Users write down here what each of 100 slides in a box is. The part sits flat under the ceiling of the lid and is exchanged when the contents change.

- Space under the ceiling: 204.8 x 158.8 mm, corner radius 1.5 mm.
- Six adhesive dots, 12 mm across and 0.3 mm thick, hold it. They sit in a 3 x 2 grid at 80 x 100 mm pitch, centred, and their lower face lets go when peeled.
- The tallest slides end 2.1 mm below the ceiling and must stay clear.
- Each slide needs a written line of at least 45 x 5 mm.
- A fingernail must be able to start the peel at the front edge.
- Room air, sometimes damp, 0 to 60 °C.
- 100,000 a year, plus refills.

Four columns of 25 lines suit the space. At 203 x 157.5 mm, the part gives each line about 50 x 6 mm and leaves 7.5 mm of margin over the 25 lines.

White card takes pen and print and bends enough to peel. At 0.35 mm thick on 0.3 mm dots, it stays about 1.4 mm above the tallest slide. Card grows in damp air, so it must not fill the space. Growth of 0.5% would add 1.0 mm to the length and 0.8 mm to the width, and the free play is 1.8 and 1.3 mm.

A notch in the front edge, 20 mm wide and 3.5 mm deep, exposes the edge to a thumbnail and stays within the margin. Corners are rounded to 1.5 mm. The sheet is printed first, then cut with a steel-rule die, which makes outline and notch together.

The part in OpenSCAD (millimetres):

```openscad
// Index card.

$fn = 96;

card_l = 203;
card_w = 157.5;
card_t = 0.35;
card_r = 1.5;

// the notch at which a thumbnail peels it off
thumb_w = 20;
thumb_depth = 3.5;
thumb_r = 3;

module rounded_rectangle(l, w, r) {
    offset(r = r)
        square([l - 2 * r, w - 2 * r], center = true);
}

linear_extrude(height = card_t)
    difference() {
        rounded_rectangle(card_l, card_w, card_r);
        translate([0, -card_w / 2])
            rounded_rectangle(thumb_w, 2 * thumb_depth, thumb_r);
    }
```
